In a scissor lift, each hydraulic rod pushes on a fork that stands on a cross tube between the arms, and this piece is one half of such a fork. Taking the tube's centre as datum, with the arms' length as the horizontal, the 22 mm rod pin lies 80 mm along and 68 mm up; the tube is 76.2 mm along by 50.8 mm high, with 12.7 mm corner radii. A keeper plate locks the pin with two M6 screws, 30 mm apart on a line that passes 17 mm from the pin's axis, in any direction. With the lift down, the deck passes 37 mm above the pin's axis. Each half takes up to 11.8 kN, directed back over the tube, 27° upward with the lift down and turning to 81° at the top. The need is 80 a year.

The force passes the tube's centre at up to 105 mm, so each lug puts 1.24 kN·m into the tube. A lug on one face only would load its weld mostly in peel. This one wraps the top and the back, with an inner corner of 12.7 mm radius to match the tube, so the weld runs along two faces at right angles.

It is laser-cut from 12.7 mm S355. On the 22 mm pin the pressure is 11,800 / (22 x 12.7) = 42 MPa. The eye's radius of 25.4 mm leaves 14 mm of metal round the pin and 12 mm of air under the deck.

The tapped holes for the keeper point down toward the tube, at 225°, because only there does the lug extend beyond the eye. The pin hole is cut under size and reamed in line with the other lugs after welding, so that the pins run true in both forks.

CAD program (build123d, mm):

```python
"""Rod lug. Wraps the top and back of the torque tube, and sets the rod's eye above the arms' axis.

The origin is the arms' centre pin; the tube's centre, the brief's datum, is at X = 95, Y = 0.
"""

from math import acos, atan2, cos, degrees, hypot, radians, sin
from build123d import *

INCH = 25.4
T6 = 6.35
T13 = 12.7
TUBE_W = 2 * INCH  # the narrow side of every frame tube
BEAM_H = 3 * INCH
LEAD_IN = 0.5
PIN_D = 22
LUG_R = TUBE_W / 2
KEEPER_HOLES = [(17, -15), (17, 15)]
TORQUE_TUBE_AT = 95
ROD_EYE = (175, 68)  # along and above the inner arms' axis
ROD_KEEPER_TURN = 225


def polar(length, angle, start=(0, 0)):
    return start[0] + length * cos(radians(angle)), start[1] + length * sin(radians(angle))


def turned(point, angle, start=(0, 0)):
    return polar(point[1], angle + 90, polar(point[0], angle, start))


def heading(a, b):
    return degrees(atan2(b[1] - a[1], b[0] - a[0]))


def apart(a, b):
    return hypot(b[0] - a[0], b[1] - a[1])


ROD_KEEPER_HOLES = [turned(p, ROD_KEEPER_TURN, ROD_EYE) for p in KEEPER_HOLES]


def outline(points, radii=None):
    """A polygon; radii gives the corners that are rounded, by their place in the list."""
    with BuildSketch() as shape:
        with BuildLine():
            Polyline(*points, close=True)
        make_face()
        for k, radius in (radii or {}).items():
            fillet(shape.vertices().sort_by_distance((*points[k], 0))[0], radius)
    return shape.sketch


def tangent(point, centre, radius, way):
    """Where a line from point touches the circle."""
    return polar(radius, heading(centre, point) + way * degrees(acos(radius / apart(centre, point))), centre)


def eye_outline(points, centre, radius):
    """Straight edges through points (anticlockwise), closed by a round end about centre."""
    start, end = tangent(points[-1], centre, radius, 1), tangent(points[0], centre, radius, -1)
    first = heading(centre, start)
    with BuildSketch() as shape:
        with BuildLine():
            Polyline(end, *points, start)
            ThreePointArc(start, polar(radius, first + (heading(centre, end) - first) % 360 / 2, centre), end)
        make_face()
    return shape.sketch


def half_section(points):
    """(radius, z) points, to be revolved about Z."""
    return Plane.XZ * outline(points)


def seat(d, length):
    """The room of a reamed hole with a lead-in at each mouth, about Z."""
    r, z = d / 2, length / 2
    return half_section([(0, -z), (r + LEAD_IN, -z), (r, LEAD_IN - z), (r, z - LEAD_IN), (r + LEAD_IN, z), (0, z)])


def cutter(profile):
    with BuildPart(mode=Mode.PRIVATE) as room:
        revolve(profile, Axis.Z)
    return room.part


front, back, top = TORQUE_TUBE_AT - BEAM_H / 2 + 2 * T6, TORQUE_TUBE_AT + BEAM_H / 2, TUBE_W / 2
points = [(front, top + 8), (front, top), (back, top), (back, T6 - top), (back + 10, T6 - top)]
with BuildPart() as lug:
    with BuildSketch() as shape:
        add(eye_outline(points, ROD_EYE, LUG_R))
        fillet(shape.vertices().sort_by_distance((back, top, 0))[0], 2 * T6)
    extrude(amount=T13 / 2, both=True)
    with Locations(ROD_EYE):
        add(cutter(seat(PIN_D, T13)), mode=Mode.SUBTRACT)
    with Locations(*ROD_KEEPER_HOLES):
        Hole(6 / 2)

result = lug.part
```
